People carry this container to the sink, so it must lift straight out of the docking station and drop back in. A station holds two, one for clean and one for dirty water: 100,000 a year.

Datum: the middle of the rim, y rearward, z up.

- Volume: at least 2.2 litres to the brim.
- Room: 122 wide, 230 long, 150 high.
- A bought self-closing valve snaps into a 14 mm hole in a 2.5 mm floor at (0, 11.5), over a fixed spigot.
- A 6 × 3 mm magnet sits in the underside at (0, 79.5) and must stay dry. In the dirty water's place it lies above a presence sensor; the clean water's place has none.
- The lid turns on two 2 mm pins on the axis y 107.6, z 0. Its hinge knuckle is 37.4 wide.
- The lid's latch hangs from y −107.6 and hooks under something 20 mm below the rim, with a 10 N pull.

Full, it weighs about 3 kg.

The shape is a deep tub, which I mould in ABS with 2.5 mm walls, the thickness the valve wants. It measures 106 × 198 mm at the rim and is 143.5 mm deep. With 1° of draft it holds about 2.6 litres, and the taper also lets it drop easily into its place.

The lower edge is rounded by 2.4 mm. The valve hole goes straight through the floor. The magnet's pocket opens downward into a 10 mm boss, with 2 mm of plastic left between magnet and water. From below, a 3 mm pocket would leave the magnet flush and bare, and rinsing at the sink and drips in the station would wet it. So the pocket is 3.5 mm deep, and 0.5 mm of epoxy over the magnet's face seals it in. The magnet sits 0.5 mm farther from the presence sensor for it, 6.2 mm in all.

At the rear, two arms stand outside the lid's knuckle with 0.3 mm of play each side. Their 2.2 mm holes let the 2 mm pins turn. Gussets under the arms and a web between them take the load when someone leans on the open lid.

At the front, two fins reach 20 mm down, and the latch hooks under their ends. The hinge holes need two slides; everything else draws straight.

CAD program (OpenSCAD, mm):

```openscad
// Water container.

$fn = 96;
eps = 0.01;

DRAFT = 0.6;       // hidden faces
SHOW_DRAFT = 1.0;  // faces that show
GLUE = 0.1;        // thickness of a glue line
MAGNET_T = 3.0;
MAGNET_SEAL = 0.5; // epoxy under the magnet, which keeps it dry
VALVE_SEAT = 14.0;
STATION_WALL = 2.5;
VALVE_Y = 130.0;
PRESENCE_AT = [124.0, 198.0];
CONTAINER_H = 143.5;
CONTAINER_Y = 19.5;
CONTAINER_R = 18.0;
CONTAINER_FILLET = 2.4;
WIDTH = 106.0;
LENGTH = 198.0;
OVERHANG = 6.0;
DIRTY_X = 124.0;
LID_TAIL = 6.0;
KNUCKLE = 2.3;
KNUCKLE_GAP = 2.6;
KNUCKLE_X = 18.7;
LATCH_W = 44.0;
CATCH_Z = -20.0;

back = LENGTH / 2;
latch_y = -back - OVERHANG - KNUCKLE_GAP;
hinge = back + LID_TAIL + KNUCKLE_GAP;

function lean(height, draft = DRAFT) = abs(height) * tan(draft);
function port_y(y) = y - CONTAINER_Y - LENGTH / 2;

// The place in the container's floor that lies over its presence sensor.
magnet_at = [PRESENCE_AT[0] - DIRTY_X, port_y(PRESENCE_AT[1])];

module both_sides() {
    children();
    mirror([1, 0, 0]) children();
}

// Extrudes a YZ profile from x0 to x1.
module along_x(x0, x1) {
    translate([x0, 0, 0])
        rotate([90, 0, 90])
            linear_extrude(x1 - x0) children();
}

// A block of the given size at z0 that narrows down to z1.
module drafted_block(x0, x1, y0, y1, z0, z1) {
    w = x1 - x0;
    l = y1 - y0;
    g = lean(z0 - z1);
    translate([(x0 + x1) / 2, (y0 + y1) / 2, z0])
        mirror([0, 0, 1])
            linear_extrude(z0 - z1, scale = [1 - 2 * g / w, 1 - 2 * g / l])
                square([w, l], center = true);
}

// Hulls a round corner, placed at the four corners of the container.
module hull_corners() {
    hull()
        for (x = [-1, 1], y = [-1, 1])
            translate([x * (WIDTH / 2 - CONTAINER_R), y * (LENGTH / 2 - CONTAINER_R), 0])
                children();
}

module tub() {
    f = CONTAINER_FILLET;
    r = CONTAINER_R - lean(CONTAINER_H, SHOW_DRAFT) + f * tan(SHOW_DRAFT) - f / cos(SHOW_DRAFT);
    steps = 16;
    hull_corners()
        rotate_extrude()
            polygon(concat(
                [[0, -CONTAINER_H], [0, 0], [CONTAINER_R, 0]],
                [for (i = [0 : steps])
                    let (a = -SHOW_DRAFT - (90 - SHOW_DRAFT) * i / steps)
                    [r + f * cos(a), -CONTAINER_H + f + f * sin(a)]]
            ));
}

module cavity() {
    depth = CONTAINER_H - STATION_WALL;
    r = CONTAINER_R - STATION_WALL;
    hull_corners()
        translate([0, 0, -depth])
            cylinder(h = depth + eps, r1 = r - lean(depth, SHOW_DRAFT), r2 = r + lean(eps, SHOW_DRAFT));
}

module catch() {
    both_sides()
        drafted_block(2.6, 5.2, latch_y - 2.3, -back + 1.5, 0, CATCH_Z);
}

// hinge arms, with a web between
module hinge_arms() {
    both_sides()
        along_x(KNUCKLE_X + 0.3, LATCH_W / 2) {
            translate([back - 1, -2]) square([hinge - back + 1, 2]);
            translate([hinge, 0]) circle(KNUCKLE);
        }
    drafted_block(-KNUCKLE_X - 1, KNUCKLE_X + 1, back - 1, hinge - KNUCKLE - 0.6, 0, -STATION_WALL);
}

module magnet_post() {
    root = 1 - CONTAINER_H;
    tip = MAGNET_T + MAGNET_SEAL + 2 - CONTAINER_H;
    translate([magnet_at[0], magnet_at[1], root])
        cylinder(h = tip - root, d1 = 10 + 2 * lean(tip - root), d2 = 10);
}

// The tub with its catch, its hinge arms and its magnet's pocket.
difference() {
    union() {
        difference() {
            union() {
                tub();
                catch();
                hinge_arms();
            }
            along_x(-LATCH_W, LATCH_W)
                translate([hinge, 0]) circle(d = 2.2);
            cavity();
        }
        magnet_post();
    }
    translate([magnet_at[0], magnet_at[1], -CONTAINER_H - eps])
        cylinder(h = MAGNET_T + MAGNET_SEAL + eps, d = 6 + 2 * GLUE);
    translate([0, port_y(VALVE_Y), -CONTAINER_H - eps])
        cylinder(h = STATION_WALL + 2 * eps, d = VALVE_SEAT);
}
```
